Floor of a 38 kg indoor robot; the casters' decks stand on it along y = -149 and 105. Datum: robot centre, x left, y rearward, underside 32 mm above the floor.

- Stay 10 mm inside the shell, whose outer radii are about 275, 270, 251, 228, 219, 233, 267, 312, 333, 328, 298, 265, 248 at 15° steps from rear to front.
- Clear casters sweeping 50 mm round (±115, -203) and (±100, 161), and tyres 150 x 44 at (±190, -27), axle 75 mm up. The tyres drop 11 mm and rise 10 mm on swing arms, whose rubber stops sit on the plate at (±160, 58).
- Pass a 190 x 80 battery at (0, 62) from below, with 2 mm cradle walls at its ends.
- M5: (±95, -124), (±145, -124), (±28, 9), (±28, 115); six more 30 mm inside the shell at 12°, 120° and 171° either side of the rear.
- M3: (±21.5, -208 ±21.5). M12 sensors: (±178, -226), (0, 232).
- Tool access to bolts above (±35, -64).
- Hands reach underneath.
- 200 a year.

Nearly every requirement is a hole or an edge in one plane, so this is a flat laser-cut plate of 3 mm S235, powder-coated. The outline follows the shell 13 mm inside its outer face, which leaves room behind the shell's wall for the rim's brackets.

The caster openings have a 53 mm radius, 3 mm over the sweep. Circles that large reach the plate's edge and would leave thin points, so each runs out through a 90 mm mouth. A 78 mm mouth is too narrow: on one side of each the circle still meets the edge, and four points of about 30° to 40° remain. At 90 mm the mouths' sides meet the edge at over 70°, and about 6 mm of plate stays beside the front sensors' holes. The wheel notches start at x = 156, 12 mm inboard of the tyres.

The battery opening is 197 x 81.5 mm: the pack, two 2 mm cradle walls and play. Two 16 mm holes admit the driver for the bolts above. Corners along the outline are rounded to 2 mm, since people lift and service the robot from below. That alone leaves the laser's edges square, and sharp to a hand, so every cut edge also has a 0.4 mm break on both faces, made before the plate is coated.

CAD program (CadQuery, mm):

```python
"""Base plate."""

import math
import cadquery as cq

PLAN = (275, 270, 251, 228, 219, 233, 267, 312, 333, 328, 298, 265, 248)
KNEE_OVAL = (124, 110)
BASE_ROWS = [(20, 1.012), (55, 0.997), (90, 0.972), (130, 0.89), (170, 0.73), (210, 0.52), (250, 0.34), (290, 0.21), (340, 0.11), (400, 0.035), (470, -0.012)]  # z, share of the flare
RIM_SCREW_Z, RIM_SCREW_BEARINGS = 46, (12, 120, 171, -171, -120, -12)  # sunk in the bumper
THIN = 2
SHEET = 3
THICK = 4
PLATE_Z, PLATE_INSET = 32, 13
PLATE_CORNER, EDGE_BREAK = 2, 0.4  # hands reach under the base
RIM_REACH = 30
FLOOR = PLATE_Z + SHEET
AXLE_Y = -27
WHEEL_NOTCH = (156, 75)  # inner edge, half length
CASTER_ROOM = 53
CASTER_MOUTH = 90  # takes in both places where a caster's circle crosses the outline
CASTERS = ((115, -203), (-115, -203), (100, 161), (-100, 161))
LIDAR_Y = -208
LIDAR_HOLES = 43
DROPS, DROP_D = ((178, -226), (-178, -226), (0, 232)), 12  # sensors that look down beside the casters, for turning and backing
BATTERY, BATTERY_Y, BATTERY_PLAY, HATCH_PITCH = (190, 80, 120), 62, 0.75, (56, 106)
WEB_X = 158
PIVOT_Y = -97
PIVOT_SPAN = 80
PIVOT_X = WEB_X + (THICK - PIVOT_SPAN) / 2
PIVOT_SCREW_PITCH = 50
MAST_BOLTS, BOLT_ACCESS = [(s * 35, y) for s in (1, -1) for y in (35, -64)], 16  # driven from below, through the battery's opening and two holes
CLEAR = {3: 3.4, 4: 4.5, 5: 5.5, 6: 6.6}
SIDES = (1, -1)


def grid(dx, dy):
    return [(x * dx / 2, y * dy / 2) for x in SIDES for y in SIDES]


def eased(rows, count):
    """Rows at even steps on a smooth curve through the given ones."""
    steps = [math.dist(a, b) for a, b in zip(rows, rows[1:])]
    rates = [[(v - u) / h for u, v in zip(a, b)] for a, b, h in zip(rows, rows[1:], steps)]
    slopes = [rates[0], *([(p * k + q * h) / (h + k) for p, q in zip(a, b)] for a, b, h, k in zip(rates, rates[1:], steps, steps[1:])), rates[-1]]
    out = []
    for i in range(count):
        s, k = i * sum(steps) / (count - 1), 0
        while k < len(steps) - 1 and s > steps[k]:
            s, k = s - steps[k], k + 1
        t, h = s / steps[k], steps[k]
        out.append([(1 + 2 * t) * (1 - t) ** 2 * a + t * (1 - t) ** 2 * h * p + t * t * (3 - 2 * t) * b + t * t * (t - 1) * h * q for a, b, p, q in zip(rows[k], rows[k + 1], slopes[k], slopes[k + 1])])
    return out


BEARINGS = [15 * k for k in range(3, 27)]


def skin(sections, out=0.0):
    """The solid lofted through the sections, grown by out along its normals."""
    wires = []
    for i, ring in enumerate(sections):
        below, above = sections[max(i - 1, 0)], sections[min(i + 1, len(sections) - 1)]
        points = [p + (above[k] - below[k]).cross(ring[(k + 1) % len(ring)] - ring[k - 1]).normalized() * out for k, p in enumerate(ring)]
        if i in (0, len(sections) - 1):  # the ends are flat
            level = sum(p.z for p in points) / len(points)
            points = [cq.Vector(p.x, p.y, level) for p in points]
        edge = cq.Edge.makeSpline(points, periodic=True, parameters=list(range(len(points) + 1)))
        wires.append(cq.Wire.assembleEdges([edge]))
    return cq.Solid.makeLoft(wires)


def outline(body, z):
    """The body's section at height z, laid on the XY plane."""
    above = cq.Workplane("XY", origin=(0, 0, z)).box(1000, 1000, 2000, centered=(True, True, False))
    cut = cq.Workplane(obj=body).intersect(above).faces("<Z").val().outerWire()
    points = [cut.positionAt(k / 96) - cq.Vector(0, 0, z) for k in range(96)]
    return cq.Wire.assembleEdges([cq.Edge.makeSpline(points, periodic=True)])


def base_section(z, flare):
    ring = []
    for b in BEARINGS:
        s, c = math.sin(math.radians(b)), math.cos(math.radians(b))
        reach = PLAN[abs((b // 15 + 12) % 24 - 12)]
        knee, plan = cq.Vector(KNEE_OVAL[0] * s, KNEE_OVAL[1] * c, z), cq.Vector(reach * s, reach * c, z)
        ring.append(knee + (plan - knee) * flare)
    return ring


def rim_foot(body, bearing):
    """The plate's hole for the bracket behind a rim screw, square in from the skin."""
    way = cq.Vector(math.sin(math.radians(bearing)), math.cos(math.radians(bearing)), 0)
    start = cq.Vector(0, 0, RIM_SCREW_Z)
    inside = cq.Edge.makeLine(start, start + way * 500).intersect(body)
    point = max((v.Center() for v in inside.Vertices()), key=lambda p: p.dot(way))
    wall = max(body.Faces(), key=lambda f: f.Area())
    normal = wall.normalAt(point)
    foot = point - cq.Vector(normal.x, normal.y, 0).normalized() * RIM_REACH
    return foot.x, foot.y


BASE_SECTIONS = [base_section(*row) for row in eased(BASE_ROWS, 28)]
base = skin(BASE_SECTIONS)

PIVOT_SCREWS = [(s * PIVOT_X + k * PIVOT_SCREW_PITCH / 2, AXLE_Y + PIVOT_Y) for s in SIDES for k in SIDES]
HATCH_SCREWS = [(x, BATTERY_Y + y) for x, y in grid(*HATCH_PITCH)]
LIDAR_SCREWS = [(x, LIDAR_Y + y) for x, y in grid(LIDAR_HOLES, LIDAR_HOLES)]
RIM_FEET = [rim_foot(base, b) for b in RIM_SCREW_BEARINGS]

t, rim = SHEET, outline(skin(BASE_SECTIONS, -PLATE_INSET), FLOOR)

openings = (
    cq.Workplane("XY", origin=(0, 0, -t))
    .pushPoints([(s * (WHEEL_NOTCH[0] + 100), AXLE_Y) for s in SIDES])
    .rect(200, 2 * WHEEL_NOTCH[1])
    .extrude(3 * t)
    .edges("|Z")
    .fillet(8)
)
# the battery goes in from below
openings = openings.union(
    cq.Workplane("XY", origin=(0, BATTERY_Y, -t))
    .rect(BATTERY[0] + 4 * BATTERY_PLAY + 2 * THIN, BATTERY[1] + 2 * BATTERY_PLAY)
    .extrude(3 * t)
    .edges("|Z")
    .fillet(3)
)
for x, y in CASTERS:  # each caster's opening runs out to the edge
    turn = math.atan2(y, x) + math.radians(18 if x < 0 else -18)
    mouth = cq.Plane(origin=(x, y, -t), xDir=(math.cos(turn), math.sin(turn), 0), normal=(0, 0, 1))
    openings = openings.union(
        cq.Workplane(mouth)
        .circle(CASTER_ROOM)
        .extrude(3 * t)
        .union(cq.Workplane(mouth).moveTo(60, 0).rect(120, CASTER_MOUTH).extrude(3 * t))
    )

profile = cq.Face.makeFromWires(rim).cut(openings.val()).Faces()[0]
plate = (
    cq.Workplane(obj=cq.Solid.extrudeLinear(profile, cq.Vector(0, 0, t)))
    .edges("|Z")
    .filter(lambda e: e.distance(rim) < 0.01)
    .fillet(PLATE_CORNER)
)
for places, d in ((PIVOT_SCREWS + HATCH_SCREWS + RIM_FEET, CLEAR[5]), (LIDAR_SCREWS, CLEAR[3]), (DROPS, DROP_D + 0.5), (MAST_BOLTS[1::2], BOLT_ACCESS)):
    plate = plate.cut(cq.Workplane("XY", origin=(0, 0, -t)).pushPoints(places).circle(d / 2).extrude(3 * t))
plate = plate.faces("|Z").edges().chamfer(EDGE_BREAK)  # every cut edge, on both faces

result = plate
```
